- The ground contact of a golf trolley's anti-tip bar. It must slide over turf forwards and backwards without digging in.
- Datum: centre of the bar's end face, x out of the bar, z up, mm.
- Bar: 16 x 16 aluminium, with an M5 thread across it at x −6.5, reached from one side.
- It lands when the trolley has pitched back 12°, with up to 330 N.
- To land at that angle, its lowest point is about 14 below the bar's centre and near x −3.
- Room: nothing may hang lower than z −15 when the bar is stowed. The foot must then also stay behind x −13, where the deck ends above it and the tail bumper's lip below it, and within the bumper's notch, 54 wide.
- Wet grass, grit, frost.
- 2,000 a year, one on each trolley.

A socket with a sole under it covers both tasks. The sole is 40 mm wide and 17 mm long. Its underside is an arc that rises 2.5 mm toward both ends, a radius of about 16 mm. The arc's ends slope at over 30°, so at 12° of pitch the foot still lands on the curve and not on an edge, whichever way the trolley rolls.

Glass-filled nylon stands the knocks and the grit. The socket grips 11.5 mm of the bar with walls and an end of about 3 mm, and the plastic under the bar is less than 6 mm thick, so it cools without deep sinks. The load pushes the socket up against the bar; the single cross screw only keeps the foot from pulling off.

The mould opens along the bar. The screw's hole lies across that direction and is formed by one slide.

The model, in FreeCAD:

```python
"""Stub foot. z points out of the bar, to the tail, and y up; the origin lies on the bar's centre line, 11.5 before its end face.
A socket for the bar's end on a sole that is rounded at both ends, so that it rides over turf either way.
Pulled out, it lands at 12 degrees of pitch."""

import math
import FreeCAD as App
import Part
from FreeCAD import Vector


def tan(angle):
    return math.tan(math.radians(angle))


DRAFT = 0.6  # on ribs and bosses
BIG = 900  # reaches past any piece
CLEAR = {2.9: 3.2, 3.5: 3.9, 4: 4.5, 4.2: 4.6, 4.8: 5.3, 5: 5.5, 6: 6.6}
DECK = 90
STUB = 16
STUB_TO = 226
STUB_Z = DECK - 0.2 - STUB / 2
STUB_FOOT_X = 214.5
STUB_FOOT_SCREW = 219.5
STUB_FOOT_Z = 68
STUB_SOLE = (40, 17)


def rectangle(x0, x1, y0, y1, z, r=0):
    """A wire at height z, with corners of radius r."""
    if not r:
        return Part.makePolygon([Vector(x0, y0, z), Vector(x1, y0, z), Vector(x1, y1, z), Vector(x0, y1, z), Vector(x0, y0, z)])
    centres = [(x0 + r, y0 + r, 180), (x1 - r, y0 + r, 270), (x1 - r, y1 - r, 0), (x0 + r, y1 - r, 90)]
    arcs = [Part.makeCircle(r, Vector(x, y, z), Vector(0, 0, 1), start, start + 90) for x, y, start in centres]
    edges = []
    for arc, following in zip(arcs, arcs[1:] + arcs[:1]):
        edges += [arc, Part.makeLine(arc.valueAt(arc.LastParameter), following.valueAt(following.FirstParameter))]
    return Part.Wire(edges)


def block(x0, x1, y0, y1, z0, z1, r=0, draft=0):
    """A block that has its sizes at z0 and narrows toward z1 (or widens, if the draft is negative)."""
    by = abs(z1 - z0) * tan(draft)
    near = rectangle(x0, x1, y0, y1, z0, r)
    far = rectangle(x0 + by, x1 - by, y0 + by, y1 - by, z1, r - by if r else 0)
    return Part.makeLoft([near, far], True, True)


def across(corners, y0=-BIG / 2, y1=BIG / 2):
    """A side view, corners (x, z), drawn through from y0 to y1."""
    points = [Vector(x, y0, z) for x, z in corners + corners[:1]]
    return Part.Face(Part.makePolygon(points)).extrude(Vector(0, y1 - y0, 0))


def rod(a, b, d):
    way = b - a
    return Part.makeCylinder(d / 2, way.Length, a, way)


def stub_socket():
    s = STUB / 2 + 0.1
    return block(-s, s, -s, s, STUB_TO - STUB_FOOT_X, -1, 0, -DRAFT)


(wide, long), drop, s = STUB_SOLE, STUB_Z - STUB_FOOT_Z, STUB / 2 + 3.1
middle, ends = long / 2, 2.5 - drop

points = [Vector(-wide / 2, y, z) for y, z in [(ends, 0), (ends + 2, 0), (ends + 2.2, middle), (ends + 2, long), (ends, long)]]
edges = [Part.makeLine(a, b) for a, b in zip(points, points[1:])]
edges.append(Part.Arc(points[-1], Vector(-wide / 2, -drop, middle), points[0]).toShape())
foot = Part.Face(Part.Wire(edges)).extrude(Vector(wide, 0, 0))
foot = foot.common(across([(-wide / 2 + 1.5, 0), (wide / 2 - 1.5, 0), (wide / 2, middle), (wide / 2 - 1.5, long), (-wide / 2 + 1.5, long), (-wide / 2, middle)]))
foot = foot.multiFuse([block(-s, s, 1.5 - s, s, middle, z, 2, DRAFT) for z in (0, STUB_TO + 3 - STUB_FOOT_X)]).removeSplitter()
foot = foot.cut(stub_socket())
foot = foot.cut(rod(Vector(0, 0, STUB_FOOT_SCREW - STUB_FOOT_X), Vector(s + 2, 0, STUB_FOOT_SCREW - STUB_FOOT_X), CLEAR[5]))

result = foot
Part.show(result)
```
